Two AA cells lie side by side in a toy's battery tray, 14.6 mm apart, pointing opposite ways. At one end a single part has to join them in series and push one of them against its far contact.

- Under the positive cell: the part is clamped flat against the wall by a brass eyelet 2.5 mm across, on that cell's axis.
- Under the negative cell: it presses on the cell's flat end with 3 to 5 N. The gap from wall to cell is 2.9 mm with the longest cell.
- The bay there has 7.3 mm radius.
- It carries 0.6 A at most, indoors, and must keep a clean contact for years.
- 100,000 a year.

One length of wire can do both jobs, so there is no joint to corrode. I coil it from 0.5 mm spring steel, nickel plated for the contact.

It begins with a flat eye of 1.55 mm mean radius, which fits round the eyelet. A straight tail of 14.4 mm runs along the wall to the other bay, where the coils stand on the cell's axis. The coils start at 4.2 mm mean radius and taper slightly.

Three rising turns give a free length of 12.8 mm and a rate of about 0.4 N/mm. Pressed to 3 mm the spring pushes with 9.8 x 0.4 = 4 N. The wire lies about four deep when closed, or 2.0 mm, so it still fits the 2.9 mm gap.

Steel conducts poorly, but some 120 mm of this wire has only about 0.12 ohm and loses 0.07 V at 0.6 A.

The part in build123d (millimetres):

```python
"""Link spring. Its tail joins the two cells in series."""

import math
from build123d import *

BAY_X = 7.3
EYELET_D = 2.5
SPRING_WIRE, SPRING_PITCH, SPRING_BASE_R, SPRING_TAPER, SPRING_HALF_TURNS = 0.5, 4.1, 4.2, 0.07, 6
SPRING_EYE_R = (EYELET_D + SPRING_WIRE) / 2 + 0.05


def polar(radius, angle):
    return radius * math.cos(math.radians(angle)), radius * math.sin(math.radians(angle))


SPRING_COILS = [("bend", 180, round(SPRING_BASE_R - SPRING_TAPER * k, 2), SPRING_PITCH) for k in range(SPRING_HALF_TURNS)]
SPRING_COILS.append(("bend", 180, round(SPRING_BASE_R - SPRING_TAPER * SPRING_HALF_TURNS, 2), 0))
LINK_L = round(math.sqrt((2 * BAY_X) ** 2 - (SPRING_BASE_R - SPRING_EYE_R) ** 2), 1)
LINK_SPRING = [("bend", 180, SPRING_EYE_R, 0), ("bend", 90, SPRING_EYE_R, 0), ("feed", LINK_L), ("bend", 180, SPRING_BASE_R, 0), *SPRING_COILS]
SPRING_START = (SPRING_EYE_R, 0, SPRING_WIRE / 2)  # the eye lies round the origin, and the wire sets off along +y
moves = LINK_SPRING

here, heading, points = Vector(SPRING_START), 90, [Vector(SPRING_START)]
for move in moves:
    if move[0] == "feed":
        steps = round(move[1])
        points += [here + Vector(polar(move[1] * k / steps, heading)) for k in range(1, steps + 1)]
    else:
        _, angle, radius, rise = move
        centre, steps = here + Vector(polar(radius, heading + 90)), round(angle / 22.5)
        turns = [angle * k / steps for k in range(1, steps + 1)]
        points += [centre + Vector(*polar(radius, heading - 90 + a), rise * a / 360) for a in turns]
        heading += angle
    here = points[-1]
with BuildPart() as wire:
    with BuildLine() as path:
        Spline(*points)
    with BuildSketch(Plane(path.line @ 0, z_dir=path.line % 0)):
        Circle(SPRING_WIRE / 2)
    sweep(path=path.line, binormal=path.line.edge().translate((0, 0, 1)))

result = wire.part
```
